A radiant heater hangs on a level pivot and would tip forward by its own weight. A hand screw from above holds its tail down and so sets the tilt. You design the bar that the screw presses on.

From the pivot's axis: the bar joins two upright 4 mm stainless cheeks, 282 mm apart inside, whose tails reach 120 mm to the rear. Its middle plane is 60 mm above the pivot. The screw has a round tip of 5 mm radius and presses 41 mm from the right cheek. As the heater leans from 0 to 15°, the point of contact moves from 100 to 85 mm behind the pivot.

The force is at most 500 N. The place is warm and gets greasy. One for each of 150 machines a year.

The bar is a beam between two cheeks with an off-centre load, so flat stock does the job: 40 × 10 mm stainless 304, sawn to 282 mm and welded in at both ends. There are no holes and no machining.

At the screw the bending moment is 500 × 41 × 241 / 282 = 17.5 N m, even if the welds are counted as loose supports. The section has 40 × 10² / 6 = 667 mm³, so the stress is 26 MPa.

The width comes from the wandering contact. The bar lies from 76 to 116 mm behind the pivot, which keeps the screw's tip at least 9 mm from the front edge and 16 mm from the rear one. The round tip may mark the surface a little, which does no harm there.

The part in CadQuery (millimetres):

```python
"""Tail bar. The origin is midway between the cheeks, in the bar's middle plane; y runs to the rear and z up, and the pivot's axis lies at y = 200, z = -60."""

import cadquery as cq

TILT_X = 145
TILT_Y = 200
TILT_T = 4
TILT_BAR_W = 40
TILT_BAR_T = 10
TILT_TAIL = 116

rear = TILT_Y + TILT_TAIL
bar = (
    cq.Workplane("XY")
    .center(0, rear - TILT_BAR_W / 2)
    .box(2 * (TILT_X - TILT_T), TILT_BAR_W, TILT_BAR_T)
)

result = bar
```
